- Fills the mouth in the front of a toy sports car, between bumper and bonnet.
- Datum: the bumper's flat top, on the centre plane; depth is measured back from the grille's front face there.
- Bumper: four through slots in a 2.2 mm wall. Two, 12.3 x 2.7 mm, are 20 mm from the centre, 2.3 mm back and nearly square to the car; two, 13.9 x 2.4 mm, are 110 mm out, 43.6 mm back and swept back by 29°.
- Bonnet: an opening about 300 mm wide, 31 mm high in the middle and 71 mm at the ends. Two ribs, 16 mm either side of the centre, come down to 54.1 mm.
- About 30 mm is free in front, up to the bonnet's skin, except where the bumper's two fangs stand: 42 to 76 mm from the centre, up to 34 mm high and, at the nearest, about 8 mm in front of the panel.
- Takes pokes from fingers and knocks in transport.
- The bumper, with the grille on it, then goes up into the bonnet.
- 20,000 a year.

Since the bonnet closes over the grille, it can do the fastening. The grille stands on the bumper with four tabs in the slots, the inner two 12 mm wide and the outer two 13.7 mm, and its top edge is 54 mm up, 0.1 mm below the bonnet's two ribs. It can't lift straight out, and it needs no screws. But those two ribs hold down only the middle, and the tabs reach only 2.7 mm below the bumper's top: with them alone, a pull or a knock that tips the top edge about 4 mm forward lifts the outer tabs out of their slots. So the bonnet's designer is asked for two more ribs across the top edge, 110 mm either side of the centre and from 39 to 50 mm back, that come down to 68.6 mm. That is 0.2 mm above the edge there, so the outer tabs stay in.

The panel is 2.4 mm thick in the middle and 2.1 mm in its sides, which bend back to follow the slots. Its top edge rises from 54 mm in the middle to 76 mm at the ends, so it stays hidden behind the mouth's upper edge.

PP in black takes pokes without cracking and needs no paint. The part draws forward. Slats 9 to 16 mm deep stand out from the front; they give the mouth its depth and stiffen a long, thin panel. Hexagonal holes, 10 x 7 mm, open the outer parts as a mesh and lie along the draw, so the mould needs no slides.

The model, in build123d:

```python
"""Grille, in the whole car's coordinates: X to its left, -Y forward, Z up. The brief's datum is at (0, -512, 772)."""

import math
from functools import cache
from itertools import combinations
from build123d import *

BACK = (0, 1, 0)
WALL = 2.2  # the bumper's, which the tabs pass through
CORE_DRAFT = 0.6  # degrees on ribs
RIB = 1.5  # a rib's thickness at its tip
BONNET_Z = 772
GRILLE = [(0, -512), (36, -510), (146, -450)]
GRILLE_TOP = (826, 826, 848)
GRILLE_SLATS = [(0, 38, 786, 16), (0, 38, 800, 12), (54, 140, 812, 13)]  # from x, to x, height and how far each stands out at its ends
GRILLE_TABS, GRILLE_STRUT = (20, 110), (98, 812, 826, 9)  # the strut's x, foot, top and how far it stands out


def dot(a, b):
    return a[0] * b[0] + a[1] * b[1] + a[2] * b[2]


def cross(a, b):
    return (a[1] * b[2] - a[2] * b[1], a[2] * b[0] - a[0] * b[2], a[0] * b[1] - a[1] * b[0])


def step(a, b, k=1.0):
    return (a[0] + k * b[0], a[1] + k * b[1], a[2] + k * b[2])


def unit(a):
    return step((0, 0, 0), a, 1 / math.sqrt(dot(a, a)))


def flipped(corners):
    return [(-c[0], *c[1:]) for c in corners]


def whole(half):
    """A symmetric outline from its left half."""
    return [*half, *((-c[0], *c[1:]) for c in reversed(half) if c[0])]


@cache
def bounds(points):
    """The planes (normal, distance) that bound the points."""
    found = {}
    for a, b, c in combinations(points, 3):
        normal = cross(step(b, a, -1), step(c, a, -1))
        if dot(normal, normal) < 1e-6:
            continue
        normal = unit(normal)
        level, way = dot(normal, a), 0
        for p in points:
            off = dot(normal, p) - level
            if off * way > 1e-5:
                break
            if not way and abs(off) > 1e-5:
                way = -math.copysign(1, off)
        else:
            normal = step((0, 0, 0), normal, way)
            found[tuple(round(v, 4) + 0 for v in normal)] = (normal, level * way)
    return list(found.values())


def bounded(planes):
    """The convex solid behind all the planes."""
    faces = []
    for normal, level in planes:
        u = unit(cross(normal, (0.3, 0.5, 0.8)))
        rim = [step(step(step((0, 0, 0), normal, level), u, 4000 * i), cross(normal, u), 4000 * j) for i, j in ((1, 0), (0, 1), (-1, 0), (0, -1))]
        for other, limit in planes:
            off, kept = [dot(other, p) - limit for p in rim], []
            for p, q, a, b in zip(rim, rim[1:] + rim[:1], off, off[1:] + off[:1]):
                if a <= 1e-8:
                    kept.append(p)
                if min(a, b) < -1e-8 and max(a, b) > 1e-8:
                    kept.append(step(p, step(q, p, -1), a / (a - b)))
            rim = kept
        rim = [p for p, q in zip(rim, rim[1:] + rim[:1]) if math.dist(p, q) > 1e-5]
        if len(rim) > 2:
            faces.append(Face(Wire.make_polygon(rim)))
    return Solid(Shell(faces)).fix()


def prism(outline, axis, start, end):
    """An outline drawn along "x" (its points are y, z), "y" (x, z) or "z" (x, y)."""
    k = "xyz".index(axis)
    face = Face(Wire.make_polygon([(*p[:k], start, *p[k:]) for p in outline]))
    return Solid.extrude(face, [(end - start) * (i == k) for i in range(3)])


def rib(a, b, way, height, thick=RIB):
    """A drafted rib whose tip runs from a to b and whose root lies height further along way."""
    run, way = Vector(b) - Vector(a), Vector(way)
    side, grow = run.cross(way).normalized(), height * math.tan(math.radians(CORE_DRAFT))
    rims = [Wire.make_polygon([Vector(p) + way * h + side * j * (thick / 2 + g) + run.normalized() * i * g for p, i, j in ((a, -1, -1), (b, 1, -1), (b, 1, 1), (a, -1, 1))]) for h, g in ((0, 0), (height, grow))]
    return bounded(bounds(tuple(tuple(v) for rim in rims for v in rim.vertices())))


def grille_y(x):
    (x0, y0), (x1, y1) = GRILLE[:2] if x < GRILLE[1][0] else GRILLE[1:]
    return y0 + (y1 - y0) * (x - x0) / (x1 - x0)


def grille_tab(x, play=0.0):
    rim = [(x + i * (6 + play), grille_y(abs(x + i * 6)) + j) for i, j in ((-1, -play), (1, -play), (1, 2.4 + play), (-1, 2.4 + play))]
    return prism(rim, "z", BONNET_Z - WALL - 0.5, BONNET_Z + 1)


front = flipped(GRILLE[:0:-1]) + GRILLE
cell = lambda x, z: prism([(x + 5 * math.cos(a * math.pi / 3), z + 4 * math.sin(a * math.pi / 3)) for a in range(6)], "y", -520, -440)
with BuildPart() as grille:
    add(prism(front + [(x, y + 2.4) for x, y in front[::-1]], "z", BONNET_Z + 0.1, 860))
    add(prism(whole([(0, 760), (150, 760), *((x + 4 * (x > 100), z) for (x, _), z in zip(GRILLE[::-1], GRILLE_TOP[::-1]))]), "y", -520, -440), mode=Mode.INTERSECT)
    for x0, x1, z, reach in GRILLE_SLATS:
        for s in (1, -1) if x0 else (1,):
            ends = [(s * x, grille_y(abs(x))) for x in (x0 or -x1, x1)]
            add(rib(*((x, y - reach, z) for x, y in ends), BACK, reach + 2, 2) & prism([(x, y + 1.2) for x, y in front] + [(150, -560), (-150, -560)], "z", 760, 860))
    x, foot, top, reach = GRILLE_STRUT
    add([rib((s * x, grille_y(x) - reach, foot), (s * x, grille_y(x) - reach, top), BACK, reach + 1.2, 1.8) for s in (1, -1)])
    add([cell(s * (x + 9 * (row % 2)), 780 + 5.5 * row) for row in range(5) for x in range(76, 132, 18) for s in (1, -1)], mode=Mode.SUBTRACT)
    add([grille_tab(s * x) for x in GRILLE_TABS for s in (1, -1)])

result = grille.part
```
